A lifting column rises through the formed plastic cover of a console's base. The opening round it needs a raised edge, so that liquid on the cover doesn't run in to the electronics.
- The cover is level there, at 290 mm above the floor. Its opening is 174 x 208 mm with 32 mm corners.
- The column's fixed tube measures 170 x 204 mm with 30 mm corners, centred in the opening. It must not be touched, or the cover would rattle.
- The column's moving sleeve comes down to 660 mm above the floor.
- The edge should be at least 20 mm high and look like part of the cover, which is painted fire-retardant ABS.
- 40 a year; no money for a mould.

At 40 a year this should be a strip and a simple form. I cut 3 mm ABS, the cover's own material, to a length of about 718 mm, bend it hot round a block and close it at the back, where a 0.4 mm joint is least seen. It can then be bonded to the cover and painted with it. Left open, the joint would be a slit right down to the cover, and liquid would run in through it. So I fill it over its full 30 mm with a gap-filling ABS adhesive when the strip is bonded, and smooth it before painting. The program shows the bent strip before that, with its joint still empty.

Its inside follows the cover's opening exactly, 174 x 208 mm with 32 mm corners. That keeps 2 mm of air to the column all round and leaves no ledge inside to hold dirt. The 3 mm thickness is also the width of the bonding face on the cover.

The strip is 30 mm high. It ends far below the moving sleeve, so nothing can be pinched between them.

CAD program (OpenSCAD, mm):

```openscad
// Pillar collar.

$fn = 96;
eps = 0.01;

desk_rear = -500;
desk_top = 290;

pillar_x = -300;
pillar_lower = [170, 204];

opening = [pillar_lower[0] + 4, pillar_lower[1] + 4];
opening_r = 32;

collar_height = 30;
collar_thick = 3;
collar_gap = 0.4;


// The pillar opening, grown by this much all round.
module pillar_opening(by = 0) {
    translate([pillar_x, 0])
        offset(r = opening_r + by)
            square([opening[0] - 2 * opening_r, opening[1] - 2 * opening_r], center = true);
}


module collar() {
    difference() {
        linear_extrude(collar_height)
            difference() {
                pillar_opening(collar_thick);
                pillar_opening();
            }

        // the strip's joint, filled with ABS adhesive over its full height when it is bonded to the cover
        translate([desk_rear, -collar_gap / 2, -eps])
            cube([pillar_x - desk_rear, collar_gap, collar_height + 2 * eps]);
    }
}


translate([0, 0, desk_top])
    collar();
```
